Behind a brush mower's cutting deck, cuttings and stones leave at up to 94 m/s. This hood has to turn them down to the ground and carry a fringe of hanging flaps. Heights are from the ground, distances back from the frame's rear face.

- Frame: flat rear face with M8 bolts 222 mm high, 80 and 240 mm each side of the middle.
- Above: an electrics box, its floor 237 mm high.
- Beside: the tracks' inner edges, 317 mm from the middle.
- Flap rod: 36 mm back, 162 mm high. Stop rod for the flaps: 21 mm back, 137 mm high. Both are 9.5 mm in diameter and 574 mm long, with an M6 thread in each end.
- Five small plates that steady the rods are welded under the hood.
- Mud, wet grass, hosing. 400 a year.

The hood needs a back to bolt on, a roof, and two sides to hold the rods. All of these come from one blank of 1.9 mm S235, laser cut and bent.

The bolted strip ends 233 mm high, 4 mm under the electrics box. From it the roof runs back 80 mm and falls 36 mm, a slope of 24° that turns whatever hits it toward the ground.

The cheeks are folded down from the roof to 124 mm above the ground. Their inner faces stand 574 mm apart, so the rods fit between them and an M6 screw from outside holds each end through a 6.6 mm hole. The outer faces are still 28 mm from the tracks.

Whether 1.9 mm stops every stone has to be shown by a thrown-object test.

CAD program (FreeCAD, mm):

```python
"""Rear guard. x points back, with the frame's rear face at x = 324; z is the height above the ground."""

import math
import FreeCAD as App
import Part
from FreeCAD import Vector

SIDES = (-1, 1)  # left, right
THIN = 1.9
SHEET = 3.04
THIN_R = 2
CLEAR = {3: 3.4, 4: 4.5, 5: 5.5, 6: 6.6, 8: 9, 10: 11, 12: 13.5}  # clearance holes by thread
REAR_X = 324
DECK_Y = 290
DECK_IN = DECK_Y - SHEET
REAR_GUARD, REAR_BOLTS, REAR_BOLT_Z = ((REAR_X, 233), (REAR_X, 206), (404, 170)), (-240, -80, 80, 240), 222
REAR_CHEEK = (392, 124)
REAR_ROD = (360, 162)
STOP_ROD = (345, 137)  # a boot can't push the rear flaps in past it


def profile(*corners):
    """A face at y = 0 through corners (x, z), or (x, z, radius) where the corner is rounded."""
    points, ends = [Vector(c[0], 0, c[1]) for c in corners], []
    for k, p in enumerate(points):
        r = corners[k][2] if len(corners[k]) > 2 else 0
        if not r:
            ends.append((p, None, p))
            continue
        back = (points[k - 1] - p).normalize()
        on = (points[(k + 1) % len(points)] - p).normalize()
        half = back.getAngle(on) / 2
        middle = p + (back + on).normalize() * (r / math.sin(half) - r)
        ends.append((p + back * (r / math.tan(half)), middle, p + on * (r / math.tan(half))))
    edges = []
    for k, (a, middle, b) in enumerate(ends):
        if (a - ends[k - 1][2]).Length > 1e-6:
            edges.append(Part.LineSegment(ends[k - 1][2], a).toShape())
        if middle is not None:
            edges.append(Part.Arc(a, middle, b).toShape())
    return Part.Face(Part.Wire(edges))


def beside(points, t):
    """The line that runs t to the left of these points."""
    ways = [Vector(b[0] - a[0], b[1] - a[1], 0).normalize() for a, b in zip(points, points[1:])]
    left = [Vector(-w.y, w.x, 0) for w in (ways[0], *ways, ways[-1])]
    moved = [Vector(p[0], p[1], 0) + (a + b) * (t / (1 + a.dot(b))) for p, a, b in zip(points, left, left[1:])]
    return [(p.x, p.y) for p in moved]


def folded(points, t, r):
    """The section of a sheet that lies to the left of these points and is bent at each of them."""
    turns = [(b[0] - a[0]) * (c[1] - b[1]) > (b[1] - a[1]) * (c[0] - b[0]) for a, b, c in zip(points, points[1:], points[2:])]
    face = [(*p, radius) for p, radius in zip(points, (0, *(r + t * left for left in turns), 0))]
    back = [(*p, radius) for p, radius in zip(beside(points, t), (0, *(r + t * (not left) for left in turns), 0))]
    return profile(*face, *back[::-1])


def bend(a, b, first, last, t, r):
    """A bend about the line a to b, from the wall that lies toward first to the wall that lies toward last."""
    first, last = Vector(first).normalize(), Vector(last).normalize()
    start = a + first * r
    wall = Part.Face(Part.makePolygon([start, b + first * r, b + first * (r + t), a + first * (r + t), start]))
    return wall.revolve(a, first.cross(last), math.degrees(first.getAngle(last)))


def rod(d, a, b):
    way = b - a
    return Part.makeCylinder(d / 2, way.Length, a, way)


def guard_roof(x):
    """The point of the rear guard's underside at this x."""
    a, b = REAR_GUARD[1:]
    return x, a[1] + (b[1] - a[1]) * (x - a[0]) / (b[0] - a[0])


axis_y = DECK_IN - THIN_R
a, b = (Vector(x, 0, z) for x, z in (guard_roof(REAR_X + 9), REAR_GUARD[2]))
up = (b - a).normalize().cross(Vector(0, 1, 0))

section = folded(REAR_GUARD, THIN, THIN_R)
section.translate(Vector(0, -(axis_y - 2), 0))
guard = section.extrude(Vector(0, 2 * (axis_y - 2), 0))

parts = []
for s in SIDES:  # the cheeks
    y = Vector(0, s, 0)
    front, rear = (p - up * THIN_R + y * axis_y for p in (a, b))
    strip = Part.Face(Part.makePolygon([p + y * (axis_y - 2) for p in (a, b, b + up * THIN, a + up * THIN, a)]))
    parts.append(strip.extrude(y * 2))
    parts.append(bend(front, rear, up, y, THIN, THIN_R))
    cheek = profile((front.x, front.z), (front.x, REAR_CHEEK[1], 6), (*REAR_CHEEK, 6), (rear.x, rear.z))
    cheek.translate(y * DECK_IN)
    cheek = cheek.extrude(y * THIN)
    for x, z in (REAR_ROD, STOP_ROD):
        cheek = cheek.cut(rod(CLEAR[6], Vector(x, 0, z) + y * DECK_IN, Vector(x, 0, z) + y * (DECK_IN + THIN)))
    parts.append(cheek)
guard = guard.multiFuse(parts).removeSplitter()

for y in REAR_BOLTS:
    guard = guard.cut(rod(CLEAR[8], Vector(REAR_X, y, REAR_BOLT_Z), Vector(REAR_X + THIN, y, REAR_BOLT_Z)))

result = guard
Part.show(result)
```
